The last axis of a welding robot has its motor inside the wrist housing and its reducer outside; this piece joins both to the housing and closes it. The housing's face, 89 × 97 mm, is the datum, with a 76 mm centring bore 3 mm deep and M5 threads at ±36, ±40 mm. The reducer must seat 11 mm ahead of that face: an 88 mm case with a 56 mm spigot 3 mm long, and sixteen M3 screws on a 79 mm circle. The motor's face must lie 13.5 mm behind the reducer's seat, which sets the depth of the reducer's input. The motor has a 30 mm pilot 2.5 mm high and four M3 screws on 46 mm. An 18.8 mm input hub turns between them. Peak torque is 33 N m, peak bending 43 N m. Dust and splashes reach the outside. 400 a year.

Motor and reducer must share one axis and keep their 13.5 mm spacing, so both seats belong in one piece. It is milled from 6061-T6 plate, the reducer's side first, and anodised. Aluminium keeps weight off the wrist.

The plate is 88 × 96 × 11 mm, just inside the housing's outline. A 2.5 mm spigot of 75.96 mm centres it in the housing, and the end of that spigot is the motor's face: 11 + 2.5 gives the 13.5 mm. A 56 mm recess takes the reducer, a 30 mm one the motor's pilot, and a 26 mm hole between them clears the turning hub by 3.6 mm.

At peak torque each of the sixteen reducer screws carries 33 / 0.0395 / 16 = 52 N sideways, and peak bending pulls the most loaded one with 2 × 43 / 0.0395 / 16 = 136 N. Both are small beside the 2 kN or so to which an M3 screw is tightened, so M3 threads in aluminium are ample. They are 7 mm deep, the motor's 6 mm; all are blind and give water no way in. The plate's joints with housing and reducer have no ring, so both are laid in flange sealant. The M5 corner screws stand outside the 88 mm case, where a key reaches them. A short groove marks the axis' zero.

The model, in CadQuery:

```python
"""Wrist plate. x points from the wrist's centre to the reducer; the housing's face, the datum, lies at x = 44."""

import cadquery as cq

PITCH = {3: 0.5, 4: 0.7, 5: 0.8, 6: 1, 8: 1.25, 10: 1.5, 12: 1.75, 16: 2}
CLEAR = {3: 3.4, 4: 4.5, 5: 5.5, 6: 6.6, 8: 9, 10: 11, 12: 13.5, 16: 18}
SLIP = 0.04


def tap_drill(m):
    return round(m - PITCH[m] + 0.01, 1)


# the motor of J6, the last axis
SMALL_PCD, SMALL_PILOT = 46, 30
J6_SPIGOT_D = 56
J6_SEAT_X = 55
J6_CASE_PCD = 79
WRIST_FACE = 44
PLATE6_SPIGOT, PLATE6_SPIGOT_H, PLATE6_HALF, PLATE6_WAY = 76, 2.5, (44, 48), 26
J6_MOTOR_X = WRIST_FACE - PLATE6_SPIGOT_H


def across(x):
    """A workplane across the x axis; its coordinates are (y, z)."""
    return cq.Workplane("YZ", origin=(x, 0, 0))


def tapped(m, pcd, count, first, mouth, end):
    """Tapped holes on a bolt circle, with the tap drill's run-out."""
    way = 1 if end > mouth else -1
    drilled = end + way * 3 * PITCH[m]
    circle = across(mouth).polarArray(pcd / 2, first, 360, count)
    threads = circle.circle(m / 2).extrude(end - mouth)
    drills = circle.circle(tap_drill(m) / 2).extrude(drilled - mouth)
    return threads.union(drills)


def zero_mark(radii, level, floor):
    """A zero mark: a radial V groove in a face. At an axis' zero one knife-edge gauge drops into the marks of both its links."""
    high = level - floor + 0.5
    start = cq.Workplane("XY", origin=(floor, 0, radii[0]))
    groove = start.polyline([(0, 0), (high, high), (high, -high)]).close().extrude(radii[1] - radii[0])
    inner_end = start.polyline([(0, 0), (high, 0), (high, high)]).close().revolve(180, (0, 0), (-1, 0))
    return groove.union(inner_end)


plate = (
    across(WRIST_FACE)
    .rect(2 * PLATE6_HALF[0], 2 * PLATE6_HALF[1])
    .extrude(J6_SEAT_X - WRIST_FACE)
    .edges("|X")
    .fillet(5)
)
spigot = across(J6_MOTOR_X).circle((PLATE6_SPIGOT - SLIP) / 2).extrude(PLATE6_SPIGOT_H)

# pilot, way and reducer seat, with lead-in chamfers
lead = 0.5
bore = (
    cq.Workplane("XY")
    .polyline([
        (J6_MOTOR_X, 0),
        (J6_MOTOR_X, SMALL_PILOT / 2 + lead),
        (J6_MOTOR_X + lead, SMALL_PILOT / 2),
        (J6_MOTOR_X + 3, SMALL_PILOT / 2),
        (J6_MOTOR_X + 3, PLATE6_WAY / 2),
        (J6_SEAT_X - 3.5, PLATE6_WAY / 2),
        (J6_SEAT_X - 3.5, J6_SPIGOT_D / 2),
        (J6_SEAT_X - lead, J6_SPIGOT_D / 2),
        (J6_SEAT_X, J6_SPIGOT_D / 2 + lead),
        (J6_SEAT_X, 0),
    ])
    .close()
    .revolve(360, (0, 0), (1, 0))
)
corners = (
    across(WRIST_FACE)
    .rarray(2 * 36, 2 * 40, 2, 2)
    .circle(CLEAR[5] / 2)
    .extrude(J6_SEAT_X - WRIST_FACE)
)

result = (
    plate.union(spigot)
    .cut(bore)
    .cut(corners)
    .cut(tapped(3, J6_CASE_PCD, 16, 11.25, J6_SEAT_X, J6_SEAT_X - 7))
    .cut(tapped(3, SMALL_PCD, 4, 45, J6_MOTOR_X, J6_MOTOR_X + 6))
    .cut(zero_mark((45, 51), J6_SEAT_X, J6_SEAT_X - 0.8))
)
```
